We need a threaded anchor for the M5 screws that hold fittings to the outside of a foam-filled boat hull. Nobody can reach behind it once the hull is closed.

Take the skin's inner face as zero, positive inward. The skin is 1.3 mm thick with a 9.5 mm hole. Behind it lies a laminate pad 12 mm thick, bored 9.0 mm right through. Behind the pad the foam leaves a pocket 14 mm across, down to 15.5 mm. The anchor goes into the pad on the bench, from the back.

The screws are M5 × 12 and clamp 3.6 to 5 mm of fitting and washer against the skin. When driftwood hits a fitting, one screw pulls outward with 125 N. The screws get undone for repairs, so the anchor must not turn. Salt water stands in the thread and must not reach the foam. 1,100 a year.

The pull is outward and the pad can be reached from behind beforehand, so I let a flange do the holding. It is 13 mm across and 3 mm thick and lies on the pad's back: 125 N over 69 mm² is 1.8 MPa.

Against turning there is a straight knurl 8 mm long, 9.08 mm over its crests, pressed into the 9.0 mm bore. Ahead of it the body is a plain 8.9 mm, which lines the insert up before the knurl bites. The nose runs 1 mm into the skin's hole and stops 0.3 mm short of the outside, so the fitting clamps on the skin.

The thread is 11.5 mm deep. The screw with the thickest fitting still engages 6.7 mm, and the one with the thinnest does not bottom. Over 1 mm of solid metal closes the back, so water in the thread goes no further.

It is turned from 316 bar for salt water, drilled and tapped from the nose, parted off behind the flange and passivated.

The model, in build123d:

```python
"""Hull insert. A blind M5 bush: its flange lies behind the hard point, its knurled band in it, and its nose in the skin's hole."""

import math
from build123d import *

HARD_T = 12
INSERT_D, INSERT_NOSE, INSERT_FLANGE_D, INSERT_FLANGE_T, INSERT_DRILL_DEPTH = 9, 1, 13, 3, 13.5
INSERT_PLAY = 0.1
KNURL_PRESS, KNURL_L = 0.08, 8  # every insert is pressed into its laminate on a straight knurl, wet with epoxy


def profile(*points):
    """A half section (radius, z), to be revolved about Z."""
    with BuildSketch(Plane.XZ) as section:
        with BuildLine():
            Polyline(*points, close=True)
        make_face()
    return section.sketch


def drill_point(d, angle=118):
    return d / 2 / math.tan(math.radians(angle / 2))


r, knurl, flange, back = (INSERT_D - INSERT_PLAY) / 2, (INSERT_D + KNURL_PRESS) / 2, INSERT_FLANGE_D / 2, HARD_T + INSERT_FLANGE_T
floor, band = INSERT_DRILL_DEPTH - INSERT_NOSE, HARD_T - KNURL_L
with BuildPart() as insert:
    revolve(profile((2.5, -INSERT_NOSE), (r - 0.4, -INSERT_NOSE), (r, 0.4 - INSERT_NOSE), (r, band - 0.5), (knurl, band), (knurl, HARD_T), (flange, HARD_T), (flange, back), (0, back),
                    (0, floor + drill_point(4.2)), (2.1, floor), (2.1, floor - 2), (2.5, floor - 2)))

result = insert.part
```
